Inside the sheet-metal box of a picture light, this piece takes the arms' load to a wall bracket and carries the LED driver. Datum: middle of the box's underside, in the plane of its back.

- Box interior: z = 0.8 to 49.2, 24.2 mm forward, x = ±89.2.
- Arms: 8 mm threaded stubs down through the top at x = ±18, 12.5 mm forward, with 14 mm washers and 11 mm nuts tightened by spanner. Together they bring 40 N, acting 182 mm in front of them.
- Bracket hook: 92 mm wide, back face 2 mm forward, upright from z = 39.4 to 43.2, flared to 46.2. The lamp drops behind it from 6 to 10 mm up.
- Bracket lugs: tops at z = 0.8, x = ±18; M3 screws come up through them 9 mm forward. Flat plate at the datum plane around x = 0.
- Driver 84 x 26 x 17 mm, M3 ears 94 mm apart, centred at (35, 21.5).
- M3 earth screw at x = 0, 13 mm forward.
- 20,000 a year.

The arms' moment is 40 × 182 = 7,280 N mm. If the top plate took it all at the section through the stub holes, 2 mm of S355 would see 7,280 / (71.2 × 2² / 6) = 153 MPa. At 1 mm it would pass 600 MPa and yield. So the tray is stamped from 2 mm S355 strip and zinc plated.

It wraps round the box: top, front web and foot. Two 14 mm wide tabs turn down at the back to z = 40.5 and sit behind the hook with 2.7 mm of overlap. They stand at the outer ends, leaving 60 mm between them for the spanner.

The foot rests on the lugs, and a 16 mm wide nose reaches back to bear on the plate. Extruded collars give the locking screws 3.2 mm of thread, over six turns of M3, where flat sheet would give four.

A 12 mm wide tongue runs out to x = 87 to hold the driver's far ear.

The model, in CadQuery:

```python
"""Gear tray."""

import cadquery as cq

BOX_H = 50
BOX_D = 25
COVER_T = 0.8
M3 = 3
M3_HOLE = 3.4
SCREW_X, SCREW_Y, EARTH_Y = 18, -9, -13  # cover screws and earth screw, from below
TRAY_W, TRAY_T, TRAY_R = 88, 2, 3
TRAY_Y = COVER_T + 0.2 - BOX_D
TAB_W, TAB_Z, WAIST_Z, SHOULDER_Z = 14, 40.5, 29, 42
FOOT_W, FOOT_Y, NOSE_W = 52, -2, 16  # the foot's nose bears on the bracket
FOOT_Z, BOSS_H = COVER_T + TRAY_T, 1.2  # extruded collars for the cover screws
GEAR_Z, TONGUE_W = 21.5, 12
DRIVER_X = 35
DRIVER_HOLES = 94
TONGUE_X = DRIVER_X + DRIVER_HOLES / 2 + 5
DRIVER_STUDS = [(DRIVER_X + s * DRIVER_HOLES / 2, GEAR_Z) for s in (-1, 1)]
ARM_X = 18
STUB_HOLE = 8.4

bend, height = TRAY_R + TRAY_T, BOX_H - 2 * COVER_T
middle = (0, TRAY_Y / 2, BOX_H / 2)
inside = (
    cq.Workplane("XY", origin=middle)
    .box(TRAY_W, -TRAY_Y - 2 * TRAY_T, height - 2 * TRAY_T)
    .edges("|X")
    .fillet(TRAY_R)
)
tray = (
    cq.Workplane("XY", origin=middle)
    .box(TRAY_W, -TRAY_Y, height)
    .edges("|X")
    .fillet(bend)
    .cut(inside)
    .cut(cq.Workplane("XY").box(TRAY_W, 2 * bend, TAB_Z, centered=(True, True, False)))
)

# Two tabs are left at the back, and the web narrows to the foot
tray = tray.cut(
    cq.Workplane("XY", origin=(0, 0, BOX_H)).box(TRAY_W - 2 * TAB_W, 2 * bend, BOX_H)
)
side = (
    cq.Workplane("XZ", origin=(0, -bend, 0))
    .polyline([(FOOT_W / 2, 0), (TRAY_W / 2, 0), (TRAY_W / 2, SHOULDER_Z), (FOOT_W / 2, WAIST_Z)])
    .close()
    .extrude(BOX_D)
)
tray = tray.cut(side).cut(side.mirror("YZ"))
foot = cq.Workplane("XY", origin=(0, -bend, COVER_T))
tray = tray.union(
    foot.box(FOOT_W, bend + FOOT_Y, TRAY_T, centered=(True, False, False))
).union(
    foot.box(NOSE_W, bend, TRAY_T, centered=(True, False, False))
)

# Tongue for the driver's far ear
tray = tray.union(
    cq.Workplane("XY", origin=(0, TRAY_Y, GEAR_Z))
    .box(TONGUE_X, TRAY_T, TONGUE_W, centered=(False, False, True))
)

result = (
    tray.copyWorkplane(cq.Workplane("XZ", origin=(0, TRAY_Y, 0)))
    .pushPoints(DRIVER_STUDS)
    .hole(M3, TRAY_T)
    .copyWorkplane(cq.Workplane("XY", origin=(0, -BOX_D / 2, BOX_H - COVER_T)))
    .pushPoints([(-ARM_X, 0), (ARM_X, 0)])
    .hole(STUB_HOLE, TRAY_T)
    .copyWorkplane(cq.Workplane("XY", origin=(0, SCREW_Y, FOOT_Z)))
    .pushPoints([(-SCREW_X, 0), (SCREW_X, 0)])
    .circle((M3 + TRAY_T) / 2)
    .extrude(BOSS_H)
    .copyWorkplane(cq.Workplane("XY", origin=(0, SCREW_Y, FOOT_Z + BOSS_H)))
    .pushPoints([(-SCREW_X, 0), (SCREW_X, 0)])
    .hole(M3, BOSS_H + TRAY_T)
    .copyWorkplane(cq.Workplane("XY", origin=(0, EARTH_Y, FOOT_Z)))
    .pushPoints([(0, 0)])
    .hole(M3_HOLE, TRAY_T)
)
```
